- Retains two angular contact bearings of a lift's ball screw in their block.
- Datum: screw axis on the block's front face; x sideways, y up, z away from the block.
- Bearings: outer rings 32 mm across, flush with the block. The inner rings, 22 mm across, and a 20 mm gear hub turn inside them and must not be touched.
- Gear teeth, 48 mm over the tips, start at z = 9. A second gear's 24 mm hub passes at x -52, y 14.
- The deck lies 17 mm below the axis, with a slot 38 mm wide under it.
- The block is aluminium and can take threads 14 mm deep.
- Fault load: 11 kN outward along the screw, if the servo drives the platform down onto its rests.
- Quantity: 1,000 a year.

The fault load sets the material. Only 9 mm is free before the gear teeth, so I use 8 mm S355 plate and keep 1 mm of air. The cap is flat, so it is laser-cut and then countersunk.

The 26 mm bore clears the inner rings and hub, and leaves a 3 mm land on the outer ring. At 11 kN that land carries about 40 MPa.

Four M5 screws hold the cap, one pair 15.5 mm above the axis and one pair 10 mm below it. Before prying, each lower screw therefore takes 3.3 kN and each upper one 2.2 kN. All four sit 22 mm from the axis, under the gear's 24 mm tip radius, so their heads must be flush.

The lower edge stops 0.5 mm above the deck. Alone, that would leave 3.5 mm of metal under the bore. A round belly of 20 mm radius dips into the deck's slot and makes it 7 mm.

Bending stress is estimated at 150 to 270 MPa, against a yield of 355 MPa. The cap touches both block and bearings, so some assemblies will need a shim.

CAD program (build123d, mm):

```python
"""Bearing cap."""

from build123d import *

PIN_H = 17
THRUST_RELIEF = (26, 1.5)
CAP_T, CAP_SCREWS = 8, [(s * x, y) for s in (-1, 1) for x, y in ((15.5, 15.5), (19.5, -10))]
CLEAR = {3: 3.4, 4: 4.5, 5: 5.5, 6: 6.6, 8: 9, 10: 11}
UP = (0, 0, 1)
RIGHT = (1, 0, 0)
BACK = (0, 1, 0)
CUT = Mode.SUBTRACT


def at(origin, z=UP, x=None):
    """A place: its origin, where its z points, and where its x points."""
    return Location(Plane(origin, x_dir=x or (BACK if abs(z[0]) > 0.99 else RIGHT), z_dir=z))


def level(z, points, way=UP, about=(0, 0)):
    return [at((about[0] + x, about[1] + y, z), way) for x, y in points]


def countersunk(m, depth, places):
    with Locations(*places):
        CounterSinkHole(CLEAR[m] / 2, 1.12 * m, depth, 90)


def outline(points, radius=0, plane=Plane.XY):
    """A polygon; a point's third number is its own corner radius."""
    with BuildSketch(plane) as sketch:
        with BuildLine():
            Polyline(*[p[:2] for p in points], close=True)
        make_face()
        for p in points:
            if r := (p[2] if len(p) > 2 else radius):
                fillet(sketch.vertices().sort_by_distance((*p[:2], 0))[0], r)
    return sketch.sketch


half = [(27, 0.5 - PIN_H, 3), (27, 0, 20), (22, 23, 6)]
with BuildPart() as part:
    with BuildSketch():
        add(outline(half + [(-x, *rest) for x, *rest in half[::-1]]))
        Circle(20)
        Circle(THRUST_RELIEF[0] / 2, mode=CUT)
    extrude(amount=CAP_T)
    countersunk(5, CAP_T, level(CAP_T, CAP_SCREWS))

result = part.part
```
